- Three of these hold a disc, 56 to 60 mm across with a rim up to 2.5 mm thick, by its edge. They must also carry its 1 kg in any attitude.
- Datum: outer edge of the jaw's tip; x outward, z forward.
- Jaw: 9.505 mm wide, flat outer seat from z −19.05 to 0, M4 through threads at z −4.75 and −14.27 in 6.35 mm of steel.
- Closed, the seat is 22.23 mm from the gripper's axis. The jaw opens 5° about a pivot at x −3.97, z −38.1.
- Closing torque: up to 7.9 N m per jaw.
- Users change fingers with a hex key and expect them to return to the same place.
- 1,200 a year, for dry indoor use.

A groove holds the disc without relying on friction. It is 3.2 mm high, with a ledge below and a lip above, and its middle is 13.3 mm ahead of the jaw's tip. Three grooves close on 55.1 mm and open to 64 mm; the lips then pass 61 mm, so the largest disc comes free with about 0.5 mm a side.

At this height 7.9 N m gives 7,900 / 51.4 = 154 N. C45 carries that easily; it is milled and blackened, with the groove, steps and channel cut from one side in a single set-up.

The 9.55 mm channel fits over the jaw with 0.045 mm of play and stops the finger from twisting. A 3.1 mm tongue rests on the jaw's tip and sets the height again after a change. Two counterbores sink the M4 screw heads and leave 4.95 mm of steel under them.

The model, in OpenSCAD:

```openscad
// Finger.

$fn = 96;
eps = 0.01;

FINGER_HOLES = [4.75, 14.27];  // from the tip
M4_CLEAR_D = 4.5;
M4_BORE_D = 7.8;
M4_BORE_DEPTH = 4.4;
FINGER_W = 12.4;
FINGER_IN = -1.75;
FINGER_OUT = 9.35;
FINGER_FOOT = -18.7;
FINGER_TOP = 16.9;
FINGER_CHAMFER = 1.5;
STEP_Z = 3.4;
LEDGE_X = 2.2;
LEDGE_Z = 11.7;
GROOVE_X = 5.3;
LIP_X = 3.75;
LIP_Z = 14.9;
CHANNEL_W = 9.55;
TONGUE_W = 3.1;

module body() {
    rotate([90, 0, 0])
        linear_extrude(FINGER_W, center = true)
            polygon([
                [FINGER_IN, FINGER_FOOT],
                [FINGER_OUT, FINGER_FOOT],
                [FINGER_OUT, FINGER_TOP - FINGER_CHAMFER],
                [FINGER_OUT - FINGER_CHAMFER, FINGER_TOP],
                [LIP_X, FINGER_TOP],
                [LIP_X, LIP_Z],
                [GROOVE_X, LIP_Z],
                [GROOVE_X, LEDGE_Z],
                [LEDGE_X, LEDGE_Z],
                [LEDGE_X, STEP_Z],
                [FINGER_IN, STEP_Z]
            ]);
}

// channel over the jaw; it runs out on both sides of a tongue that rests on the jaw's tip
module channel() {
    translate([FINGER_IN - eps, 0, 0])
        rotate([90, 0, 90])
            linear_extrude(-FINGER_IN + eps)
                difference() {
                    square([CHANNEL_W, -2 * FINGER_FOOT + 2 * eps], center = true);
                    translate([-TONGUE_W / 2, 0])
                        square([TONGUE_W, -FINGER_FOOT + 1]);
                }
}

// counterbored M4 hole, down along -z from the origin
module m4_hole() {
    depth = FINGER_OUT - FINGER_IN;
    translate([0, 0, -depth - eps])
        cylinder(d = M4_CLEAR_D, h = depth + 2 * eps);
    translate([0, 0, -M4_BORE_DEPTH])
        cylinder(d = M4_BORE_D, h = M4_BORE_DEPTH + eps);
}

difference() {
    body();
    channel();
    for (drop = FINGER_HOLES)
        translate([FINGER_OUT, 0, -drop])
            rotate([0, 90, 0])
                m4_hole();
}
```
